This is the underside of the right outer wing of an unmanned aeroplane that flies at up to 250 km/h and is parked in the sun.

- It covers 1,598 mm of span. Its outer face is the lower surface of NACA 3418, tapering from a chord of 507 mm to 360 mm.
- The aileron's hinge line is straight, 365 mm behind the nose at the inner end and 270 mm at the outer. The aileron's round front needs 14 mm free ahead of that line.
- It meets the upper skin at the chord plane, the next lower skin at a rib at its inner end, and the wing tip at its outer end.
- Ribs and rigid foam are bonded to its inside, except round the servo.
- A servo of 80 × 64 × 26 mm must pass through it. The cover over that place has four M4 screws, at 876 and 1,022 mm from the inner end, and 90 and 142 mm ahead of the hinge line.
- Suction and pressure reach about 1.6 kPa on average.
- Six a year.

Foam and ribs carry the skin almost everywhere, so it can be thin: 1 mm, which makes about 0.5 kg. I form it from ASA sheet, which stands sunlight well. At six a year a single vacuum-forming tool is all that I want to pay for.

The shape suits that. The part ends at the chord plane, where the nose is upright, so nothing hooks under the tool. After forming it is trimmed there and at both ends, each edge 0.08 mm short of its seam, so that neighbours meet without a fight. The rear edge is cut 14 mm ahead of the hinge line.

The servo's window is 126 × 72 mm, which passes the servo's 80 × 64 face. Its corners have a radius of 8 mm, since a sharp corner in thin plastic starts a crack. The four screw holes are 4.5 mm and stand 10 mm outside the window, which leaves a rim for the cover to lie on. Paint closes the surface.

CAD program (FreeCAD, mm):

```python
"""Outer wing skin right.

x = 0 is the aeroplane's middle and its right side lies toward -x, so the seam at the inner end is at x = -1802.
The nose points to -y, and the hinge line is at y = 130. z points up, and the chord plane is at z = 660.
"""

import math
import FreeCAD as App
import Part
from FreeCAD import Vector

SET_BACK = 0.08  # each skin stands back so far from a butt seam
CLEAR = {3: 3.4, 4: 4.5, 5: 5.5, 6: 6.6, 8: 9}  # clearance holes, ISO 273
ROOT_X = 365
TIP_X = 3400
CHORD_Z = 660
ROOT_NOSE, ROOT_TAIL = -320, 320
WING = (ROOT_X, TIP_X, ROOT_NOSE, ROOT_TAIL, -140, 220, CHORD_Z, 0.18, 0.03)
WING_WALL, WING_HINGE_Y, SPLIT_X = 1, 130, 1802  # the lower skin has a joint on the rib at SPLIT_X
SERVO_X = 2800
SKIN_GAP = 14
WINDOW = (-112, 14, -152, -80)
COVER_SCREWS = [(x, y) for x in (-122, 24) for y in (-142, -90)]


def steps(first, last, count):
    return [first + (last - first) * k / (count - 1) for k in range(count)]


def spline(points):
    curve = Part.BSplineCurve()
    curve.interpolate(Points=points, Parameters=[float(k) for k in range(len(points))])
    return curve.toShape()


def closed(outer, inner):
    """A closed outline: a smooth curve through each run of points, and straight lines between the runs."""
    return Part.Wire([
        spline(outer),
        Part.makeLine(outer[-1], inner[0]),
        spline(inner),
        Part.makeLine(inner[-1], outer[0]),
    ])


def ordinate(t, thick, camber):
    """The lower side of a four-digit aerofoil at t squared of its chord, as a share of the chord."""
    c = t * t
    half = 5 * thick * (0.2969 * t - 0.126 * c - 0.3516 * c**2 + 0.2843 * c**3 - 0.1 * c**4)
    return half - camber * (c * (0.8 - c) / 0.16 if c < 0.4 else (0.2 + c * (0.8 - c)) / 0.36)


def nose_and_tail(x):
    x0, x1, nose0, tail0, nose1, tail1 = WING[:6]
    f = (x - x0) / (x1 - x0)
    return nose0 + (nose1 - nose0) * f, tail0 + (tail1 - tail0) * f


def surface(x, t):
    """The lower face of the wing."""
    z, thick, camber = WING[6:]
    nose, tail = nose_and_tail(x)
    return Vector(x, nose + (tail - nose) * t * t, z - (tail - nose) * ordinate(t, thick, camber))


def inward(u, v):
    along = surface(u + 0.5, v) - surface(u - 0.5, v)
    across = surface(u, v + 0.002) - surface(u, v - 0.002)
    return along.cross(across).normalize()


def under(u, v, depth):
    """The point that lies `depth` under the surface, in its section at u."""
    at = u
    for _ in range(5 if depth else 1):
        point = surface(at, v) + inward(at, v) * depth
        miss = u - point.x
        at += miss
        if abs(miss) < 0.002:
            break
    return Vector(u, point.y, point.z)


def foil_run(x, depth, first=0, last=0.89):
    return [under(x, t, depth) for t in steps(first, last, 23)]


def drill(x, y, diameter, depth):
    """A hole square to the wing's underside, `depth` each way."""
    nose, tail = nose_and_tail(x)
    t = math.sqrt((y - nose) / (tail - nose))
    normal = inward(x, t)
    return Part.makeCylinder(diameter / 2, 2 * depth, surface(x, t) - normal * depth, normal)


def make_outer_wing_skin_left():
    sections = [
        closed(foil_run(x, 0), foil_run(x, WING_WALL)[::-1])
        for x in steps(SPLIT_X + SET_BACK, TIP_X - SET_BACK, 3)
    ]
    skin = Part.makeLoft(sections, True, False)

    # trim at the chord plane and in front of the hinge line
    keep = Part.makeBox(
        TIP_X,
        WING_HINGE_Y - SKIN_GAP - ROOT_NOSE,
        CHORD_Z - SET_BACK,
        Vector(ROOT_X, ROOT_NOSE, 0),
    )
    skin = skin.common(keep)

    window = Part.makeBox(
        WINDOW[1] - WINDOW[0],
        WINDOW[3] - WINDOW[2],
        CHORD_Z,
        Vector(SERVO_X + WINDOW[0], WING_HINGE_Y + WINDOW[2], 0),
    )
    window = window.makeFillet(8, [e for e in window.Edges if e.BoundBox.ZLength > 1])
    skin = skin.cut(window)

    for dx, dy in COVER_SCREWS:
        skin = skin.cut(drill(SERVO_X + dx, WING_HINGE_Y + dy, CLEAR[4], 5))
    return skin


piece = make_outer_wing_skin_left()

result = piece.mirror(Vector(0, 0, 0), Vector(1, 0, 0))
Part.show(result)
```
